- 400 needed a year, one per robot arm.
- It joins a shoulder reducer's output to the crank that tilts the forearm, and carries one leg of the lower arm, which swings independently about the same axis.
- Datum: the crank's hub face, on the shoulder axis; distances run toward the reducer.
- Crank: an 80 mm pilot bore, 6 mm deep, ten M12 threads on a 110 mm circle, and one 10 mm pin hole on that circle.
- Reducer: its face lies at 54 mm, with an 80 mm spigot 5 mm long and the same hole pattern. Its screws pass through to the crank.
- Lower arm: a ball bearing 150 × 190 × 20 mm, from 18 to 38 mm. The arm's bore is 180 mm between crank and bearing.
- Torque: 1,400 N m rated, 3,500 at peak. The crank also pulls across the axis with up to 28 kN, 66 mm behind the datum.

Every surface that matters is round and shares one axis, so the sleeve is turned from hollow C45 bar and its bearing seat is ground. A spigot of 79.96 mm enters the crank, and an 80 mm recess takes the reducer's. These centre both joints, and catch the cross pull if the screws' friction doesn't hold it along with the torque.

Ten clearance holes let long M12 screws clamp reducer, sleeve and crank together. Drawn to 55 kN each, they hold 10 × 55,000 × 0.15 × 0.055 = 4,540 N m, against 3,500.

One hole is reamed right through for a locating pin at each end, so both joints are clocked from the same bore. The bearing is pressed on from the crank's end, over a 136 mm neck, onto a seat of 150.03 mm. It stops against a 160 mm collar.

CAD program (build123d, mm):

```python
"""Crank sleeve. z runs along the shoulder axis toward the reducer; the crank's hub face, the brief's datum, lies at z = 66."""

import math
from dataclasses import dataclass
from build123d import *

SLIP = 0.04  # comes off a spigot
PRESS = 0.03  # ground seats: a ring under a turning load
DOWEL_FIT = 0.015  # comes off the hole in which a dowel is fast
CLEARANCE = {3: 3.4, 4: 4.5, 5: 5.5, 6: 6.6, 8: 9, 10: 11, 12: 13.5}
COUNTERBORE = {4: 8, 5: 10, 6: 11, 8: 14.5, 10: 17.5, 12: 20}
BALL_BEARINGS = {"6801": (12, 21, 5), "6001": (12, 28, 8), "6006": (30, 55, 13), "6808": (40, 52, 7), "6811": (55, 72, 9), "6814": (70, 90, 10), "6830": (150, 190, 20)}  # all sealed
J2_OUTPUT = 120
J2_SPIGOT_D = 80
CRANK_BEARING_Y = 84
CRANK_HUB_R = 70
CRANK_FAR = 65


def top(z, x=0, y=0):
    return Plane((x, y, z), x_dir=(1, 0, 0), z_dir=(0, 0, 1))


def polar(r, angle):
    return r * math.cos(math.radians(angle)), r * math.sin(math.radians(angle))


def circle_of(d, count, start=0, span=360):
    return [polar(d / 2, start + span * k / count) for k in range(count)]


def spin(profile, plane=Plane.XY, mode=Mode.ADD):
    """Revolves a section of (r, z), or (r, z, corner radius), about a plane's normal."""
    section = Face(Wire.make_polygon([(p[0], 0, p[1]) for p in profile]))
    for r, z, radius in (p for p in profile if len(p) == 3):
        section = section.fillet_2d(radius, [section.vertices().sort_by_distance((r, 0, z))[0]])
    revolve(plane * section, axis=Axis(plane.origin, plane.z_dir), mode=mode)


def stepped(z0, outside, inside=(), chamfer=0.5):
    """A turned section from z0 up. Each step is (diameter, z where it ends); outer corners get a chamfer."""
    def run(steps):
        starts = [z0, *(z for _, z in steps[:-1])]
        return [p for (d, z), start in zip(steps, starts) for p in ((d / 2, start), (d / 2, z))]

    points = [Vector(p) for p in run(outside) + run(inside or [(0, outside[-1][1])])[::-1]]
    section = []
    for a, b, c in zip(points[-1:] + points, points, points[1:] + points[:1]):
        size = min(chamfer, 0.4 * (b - a).length, 0.4 * (c - b).length)
        if b.X > 0 and (b - a).cross(c - b).Z > 0 and size >= 0.3:
            section += [b + (a - b).normalized() * size, b + (c - b).normalized() * size]
        else:
            section.append(b)
    return [(round(p.X, 3), round(p.Y, 3)) for p in section]


@dataclass
class Holes:
    """Like holes on a plane whose normal points out of the metal."""
    plane: Plane
    points: list
    d: float
    depth: float
    thread: float = 0  # length of the thread; d is then its major diameter
    pitch: float = 0
    sink: tuple = ()  # counterbore: diameter, depth
    reamed: bool = False
    through: bool = False

    def places(self, down=0):
        return [self.plane.location * Pos(x, y, -down) for x, y in self.points]


def passing(plane, points, m, length, sunk=0):
    return Holes(plane, points, CLEARANCE[m], length, sink=(COUNTERBORE[m], sunk) if sunk else (), through=True)


def drill(*sets):
    tools = []
    for h in sets:
        steps = [h.sink] if h.sink else []
        steps += [(h.d, h.thread), (round(h.d - h.pitch, 1), h.depth)] if 0 < h.thread < h.depth else [(h.d, h.depth)]
        starts = [0, *(z for _, z in steps[:-1])]
        with BuildPart() as tool:
            spin([(0, 0), *(p for (d, z), z0 in zip(steps, starts) for p in ((d / 2, -z0), (d / 2, -z))), (0, -h.depth)])
        tools += [tool.part.solid().moved(place) for place in h.places()]
    add(tools, mode=Mode.SUBTRACT)


J2_OUTPUT_BOLTS, J2_OUTPUT_DOWELS = circle_of(110, 10, 18), circle_of(110, 2)  # M12, drawn to 55 kN (130 N m) on dry faces: their friction carries the torque
J2_OUTPUT_PIN = J2_OUTPUT_DOWELS[:1]  # the pilot centres arm and crank, so one of the carrier's two holes clocks them


def turned(section, *holes):
    with BuildPart() as piece:
        spin(section)
        if holes:
            drill(*holes)
    return piece.part


CRANK_SLEEVE = stepped(CRANK_FAR - 4, [(J2_SPIGOT_D - SLIP, CRANK_FAR + 1), (2 * CRANK_HUB_R - 4, CRANK_BEARING_Y - 2), (BALL_BEARINGS["6830"][0] + PRESS, CRANK_BEARING_Y + BALL_BEARINGS["6830"][2]), (160, J2_OUTPUT)],
                       [(68, J2_OUTPUT - 6), (J2_SPIGOT_D, J2_OUTPUT)], 1)
CRANK_SLEEVE_HOLES = passing(top(J2_OUTPUT), J2_OUTPUT_BOLTS, 12, J2_OUTPUT - CRANK_FAR - 1)
CRANK_SLEEVE_DOWELS = Holes(top(J2_OUTPUT), J2_OUTPUT_PIN, 10 - DOWEL_FIT, CRANK_SLEEVE_HOLES.depth, reamed=True, through=True)

result = turned(CRANK_SLEEVE, CRANK_SLEEVE_HOLES, CRANK_SLEEVE_DOWELS)
```
